- Electrical insulation between live parts (an upright card and two chokes) and the earthed left wall of a power supply's steel cover.
- Datum: y from the case's front face, z up from its underside.
- The card's solder tails end 2.4 mm from the wall. In front of the card, between y 38.5 and 89.5, the windings of a filter choke and a boost choke stand 2.4 and 2.0 mm from it. Mains needs 2.5 mm of air to earth, or insulation.
- The wall is flat up to z 38.6, where its bend into the roof starts.
- Against the wall's inside lie an arm of the base up to y 37, flanges of the base up to z 5, and riveted tabs behind y 176.2. A higher flange starts at y 175.7.
- Flame-retardant; the air can be above 55 °C.
- 200,000 a year.

With as little as 2.0 mm of air where 2.5 mm is needed, the wall wants a thin insulator rather than more room. I use self-adhesive polycarbonate film, V0 and 0.25 mm thick, cut on a steel-rule die.

Everything that touches the wall lies along its edges, so a plain rectangle will do, with 1 mm corner radii and no holes. It measures 137 × 32.9 mm and runs from y = 37.5 to 174.5 and from z = 5.5 to 38.4. That keeps it 0.5 mm off the arm and the low flanges, 1.2 mm off the higher flange and 0.2 mm below the bend. The film therefore lies flat. A film 1 mm longer would end 0.2 mm off the higher flange, which is too little: cutting and laying can put the film's end about 0.5 mm out, and the flange could then catch and peel it when the cover is lowered over the base.

The part in CadQuery (millimetres):

```python
"""Left liner, drawn flat and centred on the origin: x runs along the case's y, y along its z, and the face at z = 0 sticks to the wall."""

import cadquery as cq

HEIGHT = 40
COVER_T = 0.6
ROOF = HEIGHT - COVER_T
FLANGES_H = (5, 5, 11.5)  # the base's flanges inside the walls, low beside live parts
LEFT_SCREWS = ((33, 34.3), (180, 7.6))
LINER_T, LINER_END, LINER_Z = 0.25, 174.5, FLANGES_H[0] + 0.5  # the film's thickness, rear end and lower edge
LEFT_LINER = (LEFT_SCREWS[0][0] + 4.5, ROOF - 1)


def film(width, length, radius, t):
    return cq.Workplane("XY").rect(width, length).extrude(t).edges("|Z").fillet(radius)


def wall_liner(front, top):
    return film(LINER_END - front, top - LINER_Z, 1, LINER_T)


result = wall_liner(*LEFT_LINER)
```
